We need a grey cover strip across the front of the machine's lower shell, just under the moving head. It is there for looks and to keep knees and cleaning fluid out.

Datum is the front face, y = 0, positive to the rear; x from the middle, z from the floor.
- Side covers begin at x ±343.
- The apron below ends at z 527.
- The head's cover above starts at z 773 and needs a 6 gap.
- A horizontal sheet closes the shell behind the strip's top edge, at z 763 to 765. Its front edge lies at y 14.
- The frame's flanges stand at y 23, with fixing points at x ±315, z 580 and 720.

Expect a knee's push and daily wiping. Seams elsewhere are 2. We build 250 machines a year, one strip each.

A flat strip 682 long would show its cut edges and bend between its fixings. I make a shallow tray instead, thermoformed from 3 mm ABS and painted.

The tray's rim is 12 deep. That stiffens all four edges and closes the seams to the eye, and it ends 2 mm short of the horizontal sheet at y 14. The front edge is rounded to 5 and the corners to 6; 3° of draft lets the part leave its mould.

Height runs from z 529 to 767: a 2 mm seam to the apron and the full 6 mm to the moving head. Width is ±341, again for 2 mm seams.

Behind the face the inside is flat, so 20 mm bosses can be bonded anywhere to reach the flanges at y 23. The front stays free of holes.

The tray alone is too weak for a knee. Its fixings are 630 apart, and 100 N midway bends it in by 22 mm if its ends are held stiff, and by 88 if they can turn. So two aluminium box tubes, 660 long, 20 deep, 15 high and 2 thick, are bonded across the inside at z 550 and 690. Their ends rest on the flanges at y 23, and one tube alone gives only 1.2 mm under the same push. They are pieces of their own, two a machine. The program builds them in their places as "tubes", and the tray alone as its result.

The part in build123d (millimetres):

```python
"""Band, with the two aluminium box tubes that are bonded across its inside."""

import math
from build123d import *

WALL = 3
DRAFT = 3
SPLIT_X, SEAM = 342, 2  # between side and middle panels
SEAM_Z, HEAD_GAP = 770, 6  # the moving seam under the head
DRUM_Z = 995
CHEEK_R = 467  # DRUM_Z less this is the middle of the seam to the apron
TRAY_DEPTH = 12
TRAY_EDGE_R = 5
TUBE, TUBE_WALL = (660, 20, 15), 2  # long, deep and high; the ends rest on the frame's flanges
TUBES_Z = (550, 690)  # clear of the bosses at z 580 and 720
CUT = Mode.SUBTRACT


def tan(degrees):
    return math.tan(math.radians(degrees))


def both(size, middle=0):
    return middle - size / 2, middle + size / 2


def outline(*corners):
    """A polygon; a third number rounds that corner."""
    with BuildSketch() as sketch:
        Polygon(*[corner[:2] for corner in corners], align=None)
        for corner in corners:
            if len(corner) > 2:
                fillet(sketch.vertices().sort_by_distance((*corner[:2], 0))[0], corner[2])
    return sketch.sketch


def rectangle(xs, ys, radius=0):
    corners = [(xs[0], ys[0]), (xs[1], ys[0]), (xs[1], ys[1]), (xs[0], ys[1])]
    return outline(*[(*corner, radius) if radius else corner for corner in corners])


BAND_Z = DRUM_Z - CHEEK_R
LOWER_TOP_Z, UPPER_BOTTOM_Z = both(HEAD_GAP, SEAM_Z)
PANEL_HALF = SPLIT_X - SEAM / 2


def drafted(profile, plane, depth, inset=0, skirt=0):
    """A body that rises from a plane with draft; inset gives the room inside a cover, skirt carries it on below the plane."""
    grow = skirt * tan(DRAFT) - inset
    shape = offset(profile, grow, kind=Kind.INTERSECTION, mode=Mode.PRIVATE) if grow else profile
    return extrude(plane.offset(-skirt) * shape, depth + skirt - inset, dir=plane.z_dir, taper=DRAFT, mode=Mode.PRIVATE)


def tray(profile, plane, depth, edge_r, inset=0, skirt=0):
    with BuildPart() as body:
        add(drafted(profile, plane, depth, inset, skirt))
        fillet(body.faces().sort_by(Axis(plane.origin, plane.z_dir))[-1].edges(), edge_r - inset)
    return body.part


def band_body(inset=0, skirt=0):
    return tray(rectangle(both(2 * PANEL_HALF), (BAND_Z + SEAM / 2, LOWER_TOP_Z), 6), Plane.XZ.offset(-TRAY_DEPTH), TRAY_DEPTH, TRAY_EDGE_R, inset, skirt)


body = band_body

with BuildPart() as shell:
    add(body())
    add(body(WALL, 1), mode=CUT)

with BuildPart() as tube:
    length, deep, high = TUBE
    Box(length, deep, high)
    Box(length, deep - 2 * TUBE_WALL, high - 2 * TUBE_WALL, mode=CUT)

# Pieces of their own, in their places between the tray's face and the flanges: they are aluminium, the tray is ABS.
tubes = [Pos(0, WALL + TUBE[1] / 2, z) * tube.part for z in TUBES_Z]

result = shell.part
```
